Four neighbouring terminals that carry the same phase or neutral are joined by a plug-in jumper made of two identical conductors lying face to face; this is one of them. Measured from the top of the 2 mm thick current bars, it plugs into four holes at 8 mm pitch, each 3.6 mm along the row and 1.8 mm across it for both conductors together, with 5 mm of free depth below the bars' top; walls between the terminals reach 11 mm up, and a plastic head holds the part above them, up to 21.5 mm. It must make firm contact without a screw and pull out again, and carry half of 30 A in an indoor cabinet, on circuits fused upstream; each block takes four, so 80,000 are needed a year.

The holes are rigid, so the conductor itself must spring. It is blanked flat from 0.8 mm beryllium copper and tinned; two together are 1.6 mm thick and pass the 1.8 mm holes.

Each prong is 3.9 mm wide, 0.3 mm more than its hole, and a 0.8 mm slit splits it into two legs of 1.55 mm. Each leg gives 0.15 mm over about 10.7 mm of free length, which stresses it to 3 × 130,000 × 1.55 × 0.15 / (2 × 10.7²) = 400 MPa. Half-hard plain copper would yield at that and lose its grip. The tips narrow to 2.8 mm over 2.5 mm of length, so that they find the holes.

The two legs have 2 × 1.55 × 0.8 = 2.5 mm² of section, or 6 A/mm² at 15 A.

The spine starts 12 mm above the bars' top, 1 mm clear of the walls between terminals, so the head's plastic can close under it. It is 5.8 mm high, which gives 4.6 mm² for the current between ways.

The part in build123d (millimetres):

```python
"""Four way comb. z = 0 is the middle of the bars' thickness, 1 mm below their top."""

from build123d import *

PITCH = 8
JUMPER_SEAT = 12
COMB_T, PRONG_W, PRONG_SLIT, PRONG_TIP, SPINE = 0.8, 3.9, 0.8, -3.4, (13, 18.8)


def both_ways(*points):
    """A symmetric outline from its right half."""
    return [*points, *[(-a, b) for a, b in reversed(points)]]


def comb_view(ways):
    """Split prongs, wider than the bars' holes, on one spine."""
    half, (under, top) = PRONG_W / 2, SPINE
    with BuildSketch() as view:
        with Locations((0, (top + under) / 2)):
            RectangleRounded((ways - 1) * PITCH + PRONG_W, top - under, 0.5)
        with GridLocations(PITCH, 0, ways, 1):
            Polygon(*both_ways((half - 0.55, PRONG_TIP), (half, PRONG_TIP + 2.5), (half, under + 1)), align=None)
            SlotOverall(2 * JUMPER_SEAT - 0.6, PRONG_SLIT, rotation=90, mode=Mode.SUBTRACT)
    return view.sketch


ways = 4
layers = 1

with BuildPart() as comb:
    with BuildSketch(Plane.XZ):
        add(comb_view(ways))
    extrude(amount=layers * COMB_T / 2, both=True)

result = comb.part
```
